This piece holds a gas flowmeter's two sensing sheaths and closes their port. Heights count from the pipe's axis, other positions from the port's.

The port is 19 mm, in a boss with a flat top 41.4 mm across at 61 mm. A recess there, 25.2 mm across and 1.6 mm deep, holds a 21 x 2 O-ring. Four M4 threads lie on 35 mm, along and across the flow. A 3 mm dowel stands 4 mm proud on that circle, 45° clockwise from the upstream thread, seen from above.

The 316 sheaths, 4 x 0.5 mm, stand 4 mm upstream and downstream, with tops at 39 mm. Elements of 2.8 x 15 mm enter them from above. A 22 x 3 mm stem starts at 65 mm.

Gas reaches 220 °C. The 24 bar test lifts with 1.2 kN; a shove on the transmitter adds 15.5 N·m of tilt. It comes out yearly for wiping and must return exactly. 3,000 a year.

Returning exactly means that depth and direction can't depend on the fitter. A 43 mm flange seats metal to metal on the boss, which fixes depth and squeezes the O-ring from 2 to 1.6 mm. A 3.2 mm hole for the dowel allows one position only, give or take 0.7° of play.

I turn it from bar in 316, the steel of the sheaths welded to it, then mill the holes. Pressure puts 300 N on each screw. Tilting about the rim adds 15,500 x 38.2 / (3.2² + 2 x 20.7² + 38.2²) = 255 N at the farthest.

The 18.8 mm plug ends at 36 mm, above the pipe wall and out of the stream. Its floor is 5 mm thick: 3 mm seats each sheath against a ledge, and 2 mm holds that ledge and a 5.5 mm cone that leads the element in. Above it a 14 mm bore leaves both cones open to reach.

A 22.3 mm socket, 3 mm deep, centres the stem for welding.

The part in build123d (millimetres):

```python
"""Sensor head."""

from math import cos, radians, sin, tan
from build123d import *

BOSS_D = 43
BOSS_TOP = 61
SEAM = 0.8
PROBE_CIRCLE, PROBE_SCREWS, PROBE_HOLE = 35, 4, 4.5
DOWEL_HOLE = 3.2
DOWEL_HOLE_L = 4.5
SENSOR_TOP = 68
SENSOR_D, SENSOR_END, SENSOR_BORE, SENSOR_FLOOR = 18.8, 36, 14, 41
SHEATH_BORE, SHEATH_Y, SHEATH_SEAT, SHEATH_TOP = 3, 4, 4.1, 39
FUNNEL_D, DRILL_SLOPE = 5.5, 31  # cones that lead the elements into their sheaths
STEM_SOCKET = 3
STEM_SOCKET_D = 22.3
DOWN = (Align.CENTER, Align.CENTER, Align.MAX)


def polar(radius, angle):
    return radius * cos(radians(angle)), radius * sin(radians(angle))


def circle_of(radius, count, first=0):
    return [polar(radius, first + 360 * k / count) for k in range(count)]


def lean(length, angle):
    return length * tan(radians(angle))


PROBE_PLACES = circle_of(PROBE_CIRCLE / 2, PROBE_SCREWS)
SHEATH_PLACES = [(0, -SHEATH_Y), (0, SHEATH_Y)]
DOWEL_PLACE = polar(PROBE_CIRCLE / 2, 45)


def section(*points, rounded=None):
    """Half a section about z, from (radius, height) corners; rounded maps a corner to its radius."""
    with BuildSketch(Plane.XZ, mode=Mode.PRIVATE) as half:
        with BuildLine():
            Polyline(*points, close=True)
        make_face()
        for corner, radius in (rounded or {}).items():
            fillet(half.vertices().sort_by_distance((*corner, 0))[0], radius)
    return half.sketch.face()


def on(plane, offset, places):
    return [plane.offset(offset) * Pos(place) for place in places]


rim, socket = BOSS_D / 2, SENSOR_TOP - STEM_SOCKET
with BuildPart() as head:
    revolve(section((0, SENSOR_END), (SENSOR_D / 2 - SEAM, SENSOR_END), (SENSOR_D / 2, SENSOR_END + SEAM), (SENSOR_D / 2, BOSS_TOP),
                    (rim - SEAM, BOSS_TOP), (rim, BOSS_TOP + SEAM), (rim, SENSOR_TOP), (STEM_SOCKET_D / 2, SENSOR_TOP),
                    (STEM_SOCKET_D / 2, socket), (SENSOR_BORE / 2, socket), (SENSOR_BORE / 2, SENSOR_FLOOR), (0, SENSOR_FLOOR)), Axis.Z)
    with Locations(PROBE_PLACES):
        Hole(PROBE_HOLE / 2, SENSOR_TOP)
    with Locations(SHEATH_PLACES):
        Hole(SHEATH_SEAT / 2, SHEATH_TOP)
        Hole(SHEATH_BORE / 2, SENSOR_FLOOR)
    with Locations(on(Plane.XY, SENSOR_FLOOR, SHEATH_PLACES)):
        Cone(0, FUNNEL_D / 2, lean(FUNNEL_D / 2, DRILL_SLOPE), align=DOWN, mode=Mode.SUBTRACT)
    with Locations((*DOWEL_PLACE, BOSS_TOP)):
        Hole(DOWEL_HOLE / 2, DOWEL_HOLE_L)

result = head.part
```
